I need the upright side member of a blackboard's frame, 400 a year. The board is 1,000 mm high and pivots at mid-height, which is your datum along the piece; across it, measure from the outer edge.

- Rails, top and bottom: 32 mm thick, with tenons 12.3 thick and 35 high that run from 45 to 2 mm from your outer edge, pegged with 7.9 mm pegs, 22.5 in and 19 from the end. Their shoulders fit over a 6 mm bevel.
- Panel: 12 thick, edge at 36, free to move.
- Pivot plate on the outer edge: 5 thick, standing 3 proud. It's a round-ended strap, 127.4 x 23.4, with a 60 mm disc in the middle, a weld behind it under 20 across, and 4 x 25 screws at 35 and 55 either way. It brings 60 N down and 7.5 N m of twist.
- Corner straps: 2 thick, inside bend radius 2, 3 x 20 screws at 62 and 88 from each end.

Pine, 45 x 32 mm, lets groove, slots and bevels be cut lying flat. The groove and the open end slots are both 12.5 mm wide, so one cutter setting serves. The groove is 10 mm deep and leaves the panel 1 mm of room; the slots run in 35 mm from each end. The 6 mm bevels go the full length, because the rails are scribed over them.

The pivot plate is let 2 mm into the outer edge. The strap's recess is 128 x 24 mm, so its walls share the twist and the weight with the screws. The disc is wider than the wood, so its housing, 61.2 mm long, runs right across the edge. Behind the weld is a pocket 20 mm wide and 5 mm deep, which keeps the plate flat on its seat. The screw pilots stop 13 mm short of the groove.

The outer corners are chamfered 1.5 mm to clear the bend of the straps.

The part in CadQuery (millimetres):

```python
"""Frame stile."""

import cadquery as cq

EASE = 1.5  # radius on the two outer long edges
PEG = 8
BOARD_H = 1000
FRAME_W, BEVEL = 45, 6
FRAME_T = 32
GROOVE_W = 12.5
GROOVE_D = 10
CORNER_PEG = (22.5, 19)  # from the side and from the end of the stile
CORNER_CHAMFER = 1.5  # room for the bend of the corner iron
BRIDLE_D = FRAME_W - GROOVE_D
IRON_T = 2
IRON_SCREWS = (62, 88)  # from the corner of the frame
STRAP_L = 128  # length of the recess for the pivot plate's strap
STRAP_W = 24
STRAP_T = 5
LET_IN = 2
STRAP_SCREWS = (-55, -35, 35, 55)  # clear of the pivot plate's disc
WELD_ROOM, WELD_ROOM_D = 20, 5  # across and deep, in the stile behind the weld
PLAY = 0.6  # of the pivot plate in its recess
FRICTION_D = 60
HOUSING = FRICTION_D + 2 * PLAY  # across the stile's edge, for the disc of the pivot plate
PLATE_SCREW = (4, 25)
IRON_SCREW = (3, 20)
PILOT = {3: 2, 4: 2.8}


def moulding(length):
    """The frame's section along x: outer edge at y = 0, bevels and groove toward -y."""
    groove = cq.Workplane("XY", origin=(0, -FRAME_W, 0)).box(length, 2 * GROOVE_D, GROOVE_W)
    return (
        cq.Workplane("XY", origin=(0, -FRAME_W / 2, 0))
        .box(length, FRAME_W, FRAME_T)
        .edges("|X and >Y")
        .fillet(EASE)
        .edges("|X and <Y")
        .chamfer(BEVEL)
        .cut(groove)
    )


bridle_slots = (
    cq.Workplane("XY")
    .pushPoints([(-BOARD_H / 2, 0), (BOARD_H / 2, 0)])
    .box(2 * BRIDLE_D, 2 * FRAME_W, GROOVE_W)
)
outline = (
    cq.Workplane("XY", origin=(0, -FRAME_W / 2, 0))
    .box(BOARD_H, FRAME_W, 2 * FRAME_T)
    .edges("|Z and >Y")
    .chamfer(CORNER_CHAMFER)
)
peg_holes = (
    cq.Workplane("XY")
    .pushPoints([(s * (BOARD_H / 2 - CORNER_PEG[1]), -CORNER_PEG[0]) for s in (-1, 1)])
    .circle(PEG / 2)
    .extrude(FRAME_T, both=True)
)
stile = moulding(BOARD_H).cut(bridle_slots).intersect(outline).cut(peg_holes)

edge = cq.Workplane(cq.Plane(origin=(0, 0, 0), xDir=(1, 0, 0), normal=(0, 1, 0)))
stile = (
    stile.cut(edge.slot2D(STRAP_L, STRAP_W).extrude(-LET_IN))
    .cut(edge.rect(HOUSING, FRAME_T).extrude(-LET_IN))
    .cut(edge.circle(WELD_ROOM / 2).extrude(-WELD_ROOM_D))
    .cut(
        edge.pushPoints([(x, 0) for x in STRAP_SCREWS])
        .circle(PILOT[PLATE_SCREW[0]] / 2)
        .extrude(-(PLATE_SCREW[1] - STRAP_T + LET_IN))
    )
    .cut(
        edge.pushPoints([(s * (BOARD_H / 2 - x), 0) for s in (-1, 1) for x in IRON_SCREWS])
        .circle(PILOT[IRON_SCREW[0]] / 2)
        .extrude(-(IRON_SCREW[1] - IRON_T))
    )
)

result = stile
```
